- Joins a robot's thigh to its hip pitch servo.
- Datum: the pitch axis and the middle of the servo case. The case is 40 mm wide and, with the thigh hanging straight down at 0 degrees, reaches 14 mm below the axis and 47 mm above.
- Horn face 22.5 mm from the middle: eight M2.5 threads on a 22 mm circle.
- Far side: a flanged bearing, 6 x 10 x 3 mm, with its flange seated 25 mm from the middle. It can slide 0.5 mm either way on its journal.
- A tube clamp, 41 x 28 mm, bolts on square to the thigh, at most 60 mm from the axis. Leads run through its middle; their plugs are 9.2 mm across corners.
- 6 N m at stall; swing 110 degrees forward, 45 back.
- The servo's holder doesn't swing with the fork. Its tabs lie on both faces of the case, in the arms' planes, and come within 19 mm of the axis. Its stay, 23 mm wide, runs back between the arms from 20.5 mm behind the axis, with its underside 26.3 mm below the axis.
- 20 a year.

A U of 2 mm 5052 sheet holds the servo from both sides, so the output bearing isn't left to carry the leg's side loads alone. The arms are deeper than the gap between them, so they are bent over a mandrel.

Bending won't hold both arms to a tenth. Only the horn places the fork; the inside is 45.5 mm wide, 0.5 mm more than the servo needs, on the bearing's side. The bearing is pressed into a 9.99 mm bore.

The floor's inside lies 52 mm from the axis, well clear of the case over the whole swing. The stay is what keeps the fork from being shorter: at 45 degrees back the floor's edge passes (52 - 13) x 0.707 - 26.3 = 1.3 mm under it. The arms' round ends, 15 mm in radius, pass the tabs by 4 mm. If the horn's arm takes all 6 N m, its 26 x 2 mm section sees 6000 / 225 = 27 MPa.

Four M3 screws stand 14 mm either side of the middle, close to the arms, so the floor doesn't twist. The 12 mm hole between them passes a plug, then takes a split grommet.

The part in CadQuery (millimetres):

```python
"""Hip fork. The floor's underside is on z = 0, and the pitch axis runs along x at z = 54; x = 0 is the middle of the servo case, with the horn at +x."""

import math
import cadquery as cq

CLEAR = {2.5: 2.9, 3: 3.4}  # ISO 273 medium
SHEET = 2
BEND = 2  # inside radius
LEAD_IN = 0.3
TIGHT = 0.01

# Servo
THICK = 41
HORN_CIRCLE = 22
HORN_M = 2.5
PROUD = 2

FORK_PLAY = 0.5  # the fork is this much too wide, on the bearing's side; only the horn places it, and the bearing slides as far each way on its journal
IDLER_OUTER = 10
DISC_HOLE = 5
GROMMET_HOLE = 12
CLAMP_SCREWS = [(14, 7.5), (-14, 7.5), (14, -7.5), (-14, -7.5)]
CLAMP_M = 3

# Fork
inner = THICK + 2 * PROUD
reach, half, tip = 52, 13, 15
axis, knee = SHEET + reach, SHEET + BEND + 0.5
width = inner + FORK_PLAY


def u_bent(inner, t, side_view):
    """Sheet with its floor on z = 0 and a flange bent up on each side, cut to a side view in y and z."""
    outside = (
        cq.Workplane("XY")
        .box(inner + 2 * t, 100, 200, centered=(True, True, False))
        .edges("|Y and <Z")
        .fillet(BEND + t)
    )
    inside = (
        cq.Workplane("XY", origin=(0, 0, t))
        .box(inner, 120, 200, centered=(True, True, False))
        .edges("|Y and <Z")
        .fillet(BEND)
    )
    return outside.cut(inside).intersect(side_view.extrude(inner, both=True))


# The arms' straight edges run from the knee, tangent to the round tip
a = math.atan2(axis - knee, -half) - math.acos(-tip / math.hypot(half, axis - knee))
touch_y, touch_z = tip * math.cos(a), axis + tip * math.sin(a)
side_view = (
    cq.Workplane("YZ")
    .moveTo(-half, 0)
    .lineTo(half, 0)
    .lineTo(half, knee)
    .lineTo(touch_y, touch_z)
    .threePointArc((0, axis + tip), (-touch_y, touch_z))
    .lineTo(-half, knee)
    .close()
)
piece = u_bent(width, SHEET, side_view).translate((-FORK_PLAY / 2, 0, 0))

# Bearing seat, with a lead-in
piece = (
    piece.copyWorkplane(cq.Workplane("YZ", origin=(-inner / 2 - SHEET - FORK_PLAY, 0, axis)))
    .circle((IDLER_OUTER - TIGHT) / 2)
    .cutBlind(SHEET)
    .faces("<X")
    .edges(cq.selectors.RadiusNthSelector(0))
    .chamfer(LEAD_IN)
)

# Horn screws and the hole on the axis
horn_side = cq.Workplane("YZ", origin=(inner / 2 + SHEET, 0, axis))
piece = (
    piece.copyWorkplane(horn_side)
    .polarArray(HORN_CIRCLE / 2, 45, 360, 8)
    .circle(CLEAR[HORN_M] / 2)
    .cutBlind(-SHEET)
    .copyWorkplane(horn_side)
    .circle(DISC_HOLE / 2)
    .cutBlind(-SHEET)
)

# Clamp screws and the grommet's hole in the floor
piece = (
    piece.copyWorkplane(cq.Workplane("XY"))
    .pushPoints(CLAMP_SCREWS)
    .circle(CLEAR[CLAMP_M] / 2)
    .cutBlind(SHEET)
    .copyWorkplane(cq.Workplane("XY"))
    .circle(GROMMET_HOLE / 2)
    .cutBlind(SHEET)
)

result = piece
```
